- The tray holds the filter in a robot's dust bin and separates dusty air below from clean air above.
- Datum: the lid's underside at z = 0, the inner face of the bin's front wall at y = 0, centreline x = 0.
- Filter: 86 x 35.5 x 8 mm, on a mesh of 85 x 34.5 x 0.3 mm. Lid ribs at x = ±41.8, from y = 18 to 51, press on it at z = -9.1.
- Clean air leaves through a port in the front wall: 56 mm wide, z = -9.4 to -1.6.
- Dirt flies in through the same wall below: x = -48 to 68, z = -25.4 to -13.4. Its way must stay open.
- Two lid hooks with faces at x = ±46.2, y = 29.8, catch 12 mm below the lid; their barbs are 3.5 mm wide and reach in 1 mm. Over each barb the lid has an opening, 5 mm wide, that reaches 1.9 mm in from the hook's face. A lid rib stands at y = 53.
- The fan's inlet is 531 mm².
- Owners lift the filter out to clean it. 60,000 a year.

Clean air and dirt use the same front wall, one above the other, and that gives the tray its stepped floor.

At the rear, a pocket with its floor at z = -17.4 takes mesh and filter, with 0.2 to 0.3 mm of room round the filter. In front the floor rises to z = -9.4, level with the port's lower edge. Its underside is then 2.4 mm above the dirt inlet. The pocket hangs lower: 13 mm behind the wall it faces the inlet's upper 5.6 mm, so the way is not fully open and some dirt will strike it.

Six openings in the pocket's floor give about 64 x 30.5 mm = 1,960 mm², 3.7 times the fan's inlet. The bars between them support the mesh.

The tray is moulded in ABS with 1.6 mm walls. A lug on each side rests on a lid hook and also covers the opening that the lid has over that hook. The front wall is notched for the port and stands 0.1 mm from the bin. No seal closes that gap, so some dust may pass it.

The model, in build123d:

```python
"""Filter tray. Here the lid's underside is at z = 47.4, and the inner face of the bin's front wall at y = 66.2."""

import math
from build123d import *

DRAFT = 0.6
THIN = 1.6
SHUT_OFF = 3  # the lean of every edge along which the halves of a mould shut on each other
THIN_CORNER = THIN / 2
BIN_Y = 64.6
BIN_TOP = 47.4
OUTLET_X = 28
OUTLET_Z = 38
HOOK_L = 12
HOOK_WINDOW = (1.9, 5)
FILTER_X = 43
FILTER_Y = (81.5, 117)
FILTER_Z = 30
FILTER_HOOK = (FILTER_X + THIN + 1.6, 96)  # the lid's two hooks that carry the filter tray
CUT = Mode.SUBTRACT


def lean(height, degrees=DRAFT):
    return height * math.tan(math.radians(degrees))


def outline(*corners):
    """A polygon; a third value rounds that corner."""
    with BuildSketch() as sketch:
        Polygon(*[c[:2] for c in corners], align=None)
        for x, y, radius in (c for c in corners if len(c) > 2 and c[2]):
            fillet(sketch.vertices().sort_by_distance((x, y, 0))[0], radius)
    return sketch.sketch


def rect(x0, x1, y0, y1, r=0):
    return outline((x0, y0, r), (x1, y0, r), (x1, y1, r), (x0, y1, r))


def centred(size, r):
    return rect(-size[0] / 2, size[0] / 2, -size[1] / 2, size[1] / 2, r)


def drafted(sketch, z0, z1, draft=DRAFT):
    """The outline at level z0, extruded to level z1 and narrowing on the way."""
    base = Plane((0, 0, z0), z_dir=(0, 0, z1 - z0))
    solid = Solid.extrude(sketch.face().moved(Pos(0, 0, z0)), (0, 0, z1 - z0))
    return solid.draft(solid.faces().filter_by(Plane.XY, reverse=True), base, draft) if draft else solid


def prism(sketch, z0, z1, draft=DRAFT, mode=Mode.ADD):
    add(drafted(sketch, z0, z1, draft), mode=mode)


def edges_at(shape, z):
    """The edges of the flat faces at level z."""
    return shape.faces().filter_by(Plane.XY).filter_by_position(Axis.Z, z - 0.001, z + 0.001).edges()


def creases(solid):
    """The edges at which two faces meet at more than 10 degrees."""
    def sharp(edge):
        normals = [face.normal_at(edge @ 0.5) for face in solid.faces() if edge in face.edges()]
        return normals[0].get_angle(normals[-1]) > 10

    return solid.edges().filter_by(sharp)


def across(sketch, x0, x1):
    """An outline in y and z, extruded from x0 to x1."""
    return extrude(Plane.YZ.offset(x0) * sketch, x1 - x0, dir=(1, 0, 0), mode=Mode.PRIVATE)


def outlet_notch():
    return drafted(rect(-OUTLET_X, OUTLET_X, BIN_Y - 2, BIN_Y + 5), BIN_TOP, OUTLET_Z, SHUT_OFF)


def tray_room(t):
    """The clean side of the filter, grown by t: a shallow channel in front, and the filter's pocket."""
    x, rear = FILTER_X + 0.4 + t, FILTER_Y[1] + 0.4 + t
    with BuildPart() as room:
        prism(rect(-x, x, BIN_Y + 2 * THIN + 0.1 - t, rear, 1.2 + t), BIN_TOP, FILTER_Z - t)
        front, step = FILTER_Y[0] - 0.3 - t, OUTLET_Z - t
        add(across(outline((BIN_Y - 5, step), (front, step, THIN_CORNER + THIN - t), (front + lean(step - 20), 20), (BIN_Y - 5, 20)), -x - 1, x + 1), mode=CUT)
        fillet(creases(room.part) - edges_at(room, BIN_TOP), THIN_CORNER)
    return room.part


with BuildPart() as tray:
    add(tray_room(THIN))
    add([tray_room(0), outlet_notch()], mode=CUT)
    for x0, x1 in ((-40.5, -33), (-27, -14.8), (-13.2, -0.8), (0.8, 13.2), (14.8, 27), (33, 40.5)):  # grid
        prism(rect(x0, x1, FILTER_Y[0] + 2.5, FILTER_Y[1] - 2.5, 1), FILTER_Z - THIN, FILTER_Z, 0, CUT)
    for s in (-1, 1):  # lugs for the lid's hooks; they also shut the windows over the barbs
        prism(Pos(s * (FILTER_HOOK[0] - 1.2), FILTER_HOOK[1]) * centred((2, HOOK_WINDOW[1] + 2), 0), BIN_TOP, BIN_TOP - HOOK_L)

result = tray.part
```
